- Joins a radius rod to the right half of a robot's rear axle, so that the rod holds that end fore and aft.
- The axle half is a steel tube, 54 mm outside. Datum: its axis, and the ear's outboard face.
- The rod's ball centre is 55 ahead of the axis and 22 outboard of the face. A 14 mm spacer fills the space between ball and face.
- An M12 screw from outboard clamps ball and spacer to the ear at 80 N m, about 33 kN. It reaches 15 beyond the face.
- Load: 1,350 N along the rod, either way, from a kerb at the right wheel.
- Spray and grit; 60 a year.

A flat plate is enough, as the spacer already brings the ball out to its place. The ear is laser-cut from 12 mm S355, slid over the tube through a 54.4 mm hole and welded all round. Its M12 hole is tapped after welding, so that heat can't spoil thread or position.

The screw's preload sets material and thickness. Over 12 mm of thread, 33 kN shears roughly 340 mm², or about 100 MPa. That is half of what S355 bears in shear.

The rod pulls 28 mm from the plate's middle and bends it with 38 N m. Across the hole, 20 mm of width remains: 20 × 12² / 6 = 480 mm³, so 79 MPa.

The outline tapers from 76 mm round the tube to 32 mm round the screw, since the tube's end needs room for hole and weld.

The model, in CadQuery:

```python
"""Rod ear. Slid over the right axle tube and welded; its tapped hole is toward +x."""

import math
import cadquery as cq

WELD_GAP = 0.2
RADIUS_END = (12, 16, 12, 32, 22.2, 54, 33)
ROD_EAR, ROD_EAR_D, ROD_EAR_T = 55, (76, 32), 12  # its reach ahead of the axle; across it at the tube and at the rod
AXLE_TUBE_D = 54


def sin(angle):
    return math.sin(math.radians(angle))


def cos(angle):
    return math.cos(math.radians(angle))


big, small = (d / 2 for d in ROD_EAR_D)
taper = math.degrees(math.asin((big - small) / ROD_EAR))
flank = [(x + r * sin(taper), r * cos(taper)) for x, r in ((0, big), (ROD_EAR, small))]
(x_big, y_big), (x_small, y_small) = flank

ear = (
    cq.Workplane("XY")
    .moveTo(x_big, y_big)
    .lineTo(x_small, y_small)
    .threePointArc((ROD_EAR + small, 0), (x_small, -y_small))
    .lineTo(x_big, -y_big)
    .threePointArc((-big, 0), (x_big, y_big))
    .close()
    .moveTo(0, 0)
    .circle(AXLE_TUBE_D / 2 + WELD_GAP)
    .moveTo(ROD_EAR, 0)
    .circle(RADIUS_END[0] / 2)
    .extrude(-ROD_EAR_T)
)

result = ear
```
